This is the main housing of a small electric gripper. It encloses the motor and gear unit and bolts to the customer's bracket. Heights are from its lower face, positions from the motor axis.
- Motor: 28.2 mm square with 1.6 mm chamfers on its corners, hanging from a bracket 32.9 x 46.9 x 7 with 4.5 mm corner radii, underside at 61.5. M2.5 screws enter both y ends of the bracket at x ±11, height 64.2.
- Gears and guides above the bracket need its full outline up to a top plate at 86.
- Bottom plate: M2.5 screws at (±14.5, ±22).
- Customer's bracket on −y: M5 at x ±10, heights 10.7 and 36.7; 4 mm dowels at 23.7.
- Socket cover on +y: 10 mm grommet at height 30.5, M2 screws at x ±11.5. The harness runs up inside this wall.
- Outline within 45 x 55.
- 600 a year.

The M5 holes decide the section. Seven millimetres of thread plus the drill's run-out takes about 9.4 mm, while the motor needs little room on that side. So I shift the motor's cavity toward the back: the mounting wall is 10.5 thick, the rear wall 4.5, and the harness gets 6.9 behind the motor.

Above 61.5 the cavity lengthens to 33 x 47. The step makes a ledge for the bracket, and the end walls there are 2 mm, enough for the countersunk face screws. The outside is 37 x 51.

I mill it from solid 6061-T6, from both ends. The lower cavity is 61.5 deep, so its corners have a 6.5 mm radius for a stout 12 mm cutter. The same corners leave metal for the bottom plate's rear screws. An extruded tube would bring the lower cavity with it and leave only the upper one to mill: about 10 cm³ of chips instead of 108. Its bore must be 32 wide, not 33, because an extruded width strays by a few tenths and the bracket has only 0.1 mm of play; the upper cavity is then milled to size on all four sides. The bore's front corners get a 5 mm radius, which keeps them 0.6 clear of the motor. If that saves five minutes on each, 600 a year save 50 machine hours, which should repay a small hollow die in about a year. So solid bar is for the first pieces, and the tube, with the mill's minimum run, should be priced for the series.

CAD program (CadQuery, mm):

```python
"""Box body."""

from math import radians, tan
import cadquery as cq

PITCH = {1.6: 0.35, 2: 0.4, 2.5: 0.45, 3: 0.5, 5: 0.8, 6: 1, 8: 1}
CLEAR = {1.6: 1.8, 2: 2.2, 2.5: 2.7}
COUNTERSINK = {1.6: 3.5, 2: 4.4, 2.5: 5.5}
LEAD_IN = 0.3
BOX_W, BOX_L, BOX_CORNER, BOX_SEAM = 37, 51, 1.1, 0.3
BOTTOM_H = 5
BODY_H = 86
ROOM_W, MOTOR_ROOM_Y, MOTOR_ROOM_R, GEAR_ROOM_L, GEAR_ROOM_R = 33, (-15, 21), 6.5, 47, 4.5
BRACKET_Z = 66.5
FACE_BOLT_X = 11
FACE_BOLT_Z = 69.2
BOX_MOUNT_X, BOX_MOUNT_ROWS, BOX_MOUNT_DEPTH, BOX_MOUNT_MOUTH, BOX_DOWEL_MOUTH = 10, (15.7, 28.7, 41.7), 7, 6.2, 4.9
BOTTOM_BOLT_X, BOTTOM_BOLT_Y, BOTTOM_BOLT_DEPTH = 14.5, 22, 6
COVER_Z = 35.5
COVER_BOLT_X = 11.5
HARNESS_HOLE_D = 10

BELOW = cq.Plane(origin=(0, 0, 0), xDir=(1, 0, 0), normal=(0, 0, -1))
FRONT = cq.Plane(origin=(0, -BOX_L / 2, 0), xDir=(1, 0, 0), normal=(0, -1, 0))
BACK = cq.Plane(origin=(0, BOX_L / 2, 0), xDir=(-1, 0, 0), normal=(0, 1, 0))


def corners(x, y, centre=0):
    return [(centre + i * x, j * y) for i, j in ((1, 1), (-1, 1), (-1, -1), (1, -1))]


BOTTOM_BOLTS = corners(BOTTOM_BOLT_X, BOTTOM_BOLT_Y)


def drilled(d, depth, drill, drill_depth, mouth=0):
    """A blind hole that ends in the drill's point, with a 90 degree mouth if asked for."""
    if mouth:
        top = [(0, 0), (mouth / 2, 0), (d / 2, -(mouth - d) / 2)]
    else:
        top = [(0, 0), (d / 2, 0)]
    profile = top + [
        (d / 2, -depth),
        (drill / 2, -depth),
        (drill / 2, -drill_depth),
        (0, -drill_depth - drill / 2 / tan(radians(70))),
    ]
    return cq.Workplane("XZ").polyline(profile).close().revolve(360, (0, 0, 0), (0, 1, 0)).val()


def tapped(d, depth, mouth=0):
    return drilled(d, depth, d - PITCH[d], depth + 2 * PITCH[d], mouth)


def reamed(d, depth, mouth=0):
    return drilled(d, depth, d - 0.2, depth + 0.6, mouth)


def placed(tool, plane, points):
    return cq.Workplane(plane).pushPoints(points).eachpoint(lambda loc: tool.moved(loc), True)


def rounded(length, width, radius, y=0, z=0):
    return (
        cq.Workplane("XY", origin=(0, y, z))
        .rect(length, width)
        .extrude(BODY_H)
        .edges("|Z")
        .fillet(radius)
    )


motor_room = rounded(ROOM_W, MOTOR_ROOM_Y[1] - MOTOR_ROOM_Y[0], MOTOR_ROOM_R, y=sum(MOTOR_ROOM_Y) / 2)
gear_room = rounded(ROOM_W, GEAR_ROOM_L, GEAR_ROOM_R, z=BRACKET_Z - BOTTOM_H)

body = (
    cq.Workplane("XY")
    .box(BOX_W, BOX_L, BODY_H, centered=(True, True, False))
    .edges("|Z")
    .chamfer(BOX_CORNER)
    .faces(">Z")
    .edges()
    .chamfer(BOX_SEAM)
    .cut(motor_room)
    .cut(gear_room)
    .cut(placed(tapped(2.5, BOTTOM_BOLT_DEPTH), BELOW, BOTTOM_BOLTS))
)

face_bolts = [(x, FACE_BOLT_Z - BOTTOM_H) for x in (-FACE_BOLT_X, FACE_BOLT_X)]
for plane in (FRONT, BACK):
    body = (
        body.copyWorkplane(cq.Workplane(plane))
        .pushPoints(face_bolts)
        .cskHole(CLEAR[2.5], COUNTERSINK[2.5], 90, depth=3)
    )

# the mounting face: four M5 and two dowel holes
low, middle, high = ([(-BOX_MOUNT_X, z - BOTTOM_H), (BOX_MOUNT_X, z - BOTTOM_H)] for z in BOX_MOUNT_ROWS)
body = body.cut(placed(tapped(5, BOX_MOUNT_DEPTH, BOX_MOUNT_MOUTH), FRONT, low + high))
body = body.cut(placed(reamed(4, BOX_MOUNT_DEPTH, BOX_DOWEL_MOUTH), FRONT, middle))

# the harness hole and its cover's bolts
cover_z = COVER_Z - BOTTOM_H
body = (
    body.copyWorkplane(cq.Workplane(BACK))
    .pushPoints([(0, cover_z)])
    .cskHole(HARNESS_HOLE_D, HARNESS_HOLE_D + 2 * LEAD_IN, 90, depth=6)
    .copyWorkplane(cq.Workplane(BACK))
    .pushPoints([(-COVER_BOLT_X, cover_z), (COVER_BOLT_X, cover_z)])
    .hole(2, 6)
)

result = body
```
